- The floor under a toy quadcopter's flight battery, 4 mm over the ground; 50,000 a year.
- Datum: the aircraft's middle, nose towards -y.
- It hangs on two clips, 1.2 mm thick, pushed in along x from both sides. They need slots from x = ±25 inward to ±22.7. Their sprung barbs rise 0.5 mm from below, 13 mm further in than the slots' ends.
- The battery bay stands on top with four pegs of 1.6 mm at (±11.8, -14) and (±11.8, -5).
- The nose's foot has a tab of 3.4 x 1.2 mm, from y = -24 to -25.2.
- The cell (20 x 38 x 7 mm, 10.5 g) lies on it from y = -19.5 to 18.5. It slides out to the rear, drawn by a thumb from below, and warms in flight.
- A 20 g landing presses the cell down with 2 N.
- Room: y from -33 to 25.

With 2 N spread over the cell, a flat sheet is enough. I rout it from 1.2 mm FR4.

The body is 32 mm wide, which leaves material outside the peg holes. Only two tabs, 5 mm wide, run out to the clips at x = ±25. Their slots are 1.35 mm wide, as the clips' laminate may come a tenth over size, and have flared mouths. Behind each lies an eye of 1.4 x 2.2 mm, from x = 9.7 inward, where the barb drops in.

The peg holes are 2.0 mm, and the nose's slot is 1.6 mm wide for its 1.2 mm tab. A 13 mm wide notch from the rear edge to y = 3 lets the thumb reach the cell's underside. A slot of 14 x 6 mm at y = -15 lets air to it. A 15 mm wide tongue runs forward under the nose to y = -29.

The part in FreeCAD (millimetres):

```python
"""Battery tray."""

import math
import FreeCAD as App
import Part
from FreeCAD import Vector

ROUTER_R = 0.5
LAP_PLAY = 1 / 8  # of a plate's thickness, as laminate comes up to a tenth over size
LAP_FLARE, LAP_FLARE_ANGLE = 0.6, 30  # lead-in at a slot's mouth
FINGER_L = 13
BARB_EYE = 1.4
SHEET = 1.2
CLIP_LAP = 22.7
CLIP_TAB = 25
CLIP_TAB_W = 5
TRAY_HALF, TRAY_FRONT, TRAY_TONGUE, TRAY_TONGUE_W = 16, -22.5, -29, 15
TRAY_WAIST, TRAY_REAR, TRAY_REAR_HALF, THUMB_SLOT_W, THUMB_SLOT_Y = 10, 21, 12, 13, 3
POD_FRONT = -24
NOSE_LUG_W = 3.4
NOSE_LUG_T = 1.2
BAY_PEGS, PEG_D = [(-11.8, -14), (11.8, -14), (-11.8, -5), (11.8, -5)], 1.6


def polar(radius, angle, centre=(0, 0)):
    return (centre[0] + radius * math.cos(math.radians(angle)), centre[1] + radius * math.sin(math.radians(angle)))


def both_sides(half):
    """A closed outline from its +x half."""
    return [*half, *[(-x, y) for x, y in reversed(half)]]


def prism(points):
    """A plate of the sheet's thickness with that outline."""
    corners = [Vector(x, y, 0) for x, y in points]
    return Part.Face(Part.makePolygon(corners + corners[:1])).extrude(Vector(0, 0, SHEET))


def upright_edges(shape, points):
    """The upright edges of a plate at those points or their mirror images in x."""
    found = []
    for e in shape.Edges:
        c = e.CenterOfMass
        if abs(c.z - SHEET / 2) < 0.01 and any(math.dist((abs(c.x), c.y), p) < 0.01 for p in points):
            found.append(e)
    return found


def rounded_rectangle(length, width, radius, centre):
    box = Part.makeBox(length, width, SHEET, Vector(centre[0] - length / 2, centre[1] - width / 2, 0))
    return box.makeFillet(radius, [e for e in box.Edges if abs(e.CenterOfMass.z - SHEET / 2) < 0.01])


def round_slot(spacing, width, y):
    """A slot along x, centred on x = 0, with that distance between the centres of its ends."""
    x, r = spacing / 2, width / 2
    wire = Part.Wire([
        Part.LineSegment(Vector(-x, y - r, 0), Vector(x, y - r, 0)).toShape(),
        Part.Arc(Vector(x, y - r, 0), Vector(x + r, y, 0), Vector(x, y + r, 0)).toShape(),
        Part.LineSegment(Vector(x, y + r, 0), Vector(-x, y + r, 0)).toShape(),
        Part.Arc(Vector(-x, y + r, 0), Vector(-x - r, y, 0), Vector(-x, y - r, 0)).toShape(),
    ])
    return Part.Face(wire).extrude(Vector(0, 0, SHEET))


RELIEF = polar(ROUTER_R - 0.02, 20)  # from a square inside corner to the centre of the cut that clears it


def slot_width(sheet):
    return sheet * (1 + LAP_PLAY)


def lap_slot(sheet, depth):
    """Half of a cross-lap joint: a flat stop at the origin, its corners cleared, and a flared mouth at x = depth."""
    half = slot_width(sheet) / 2
    flank = [(0, half), (depth - LAP_FLARE, half), polar(3 * LAP_FLARE, LAP_FLARE_ANGLE, (depth - LAP_FLARE, half))]
    slot = prism([*[(x, -y) for x, y in flank], *reversed(flank)])
    reliefs = [Part.makeCylinder(ROUTER_R, SHEET, Vector(RELIEF[0], side * (half - RELIEF[1]), 0)) for side in (-1, 1)]
    return slot.multiFuse(reliefs).removeSplitter()


def catch_eye(start, length, sheet):
    """The hole in a plate for a hook or barb of that sheet, from start behind the stop of its slot."""
    return rounded_rectangle(length, sheet + 2 * ROUTER_R, ROUTER_R, (-start - length / 2, 0))


half = [(TRAY_TONGUE_W / 2, TRAY_TONGUE), (TRAY_TONGUE_W / 2, TRAY_FRONT), (TRAY_HALF, TRAY_FRONT), (TRAY_HALF, -CLIP_TAB_W / 2), (CLIP_TAB, -CLIP_TAB_W / 2),
        (CLIP_TAB, CLIP_TAB_W / 2), (TRAY_HALF, CLIP_TAB_W / 2), (TRAY_HALF, TRAY_WAIST), (TRAY_REAR_HALF, TRAY_REAR)]
tray = prism(both_sides(half))
tray = tray.makeFillet(3, upright_edges(tray, [(TRAY_HALF, TRAY_FRONT)]))
tray = tray.makeFillet(1, upright_edges(tray, half))

cuts = []
for shape in (lap_slot(SHEET, CLIP_TAB - CLIP_LAP), catch_eye(FINGER_L, BARB_EYE, SHEET)):
    shape = shape.translated(Vector(CLIP_LAP, 0, 0))
    cuts += [shape, shape.rotated(Vector(0, 0, 0), Vector(0, 0, 1), 180)]
cuts.append(round_slot(NOSE_LUG_W, NOSE_LUG_T + 0.4, POD_FRONT - NOSE_LUG_T / 2))  # takes the nose's foot
cuts += [Part.makeCylinder(PEG_D / 2 + 0.2, SHEET, Vector(x, y, 0)) for x, y in BAY_PEGS]
cuts.append(round_slot(14 - 6, 6, -15))  # air for the cell
cuts.append(rounded_rectangle(THUMB_SLOT_W, 2 * (TRAY_REAR - THUMB_SLOT_Y), 4, (0, TRAY_REAR)))  # a thumb draws the cell out here
for shape in cuts:
    tray = tray.cut(shape)

result = tray.removeSplitter()
Part.show(result)
```
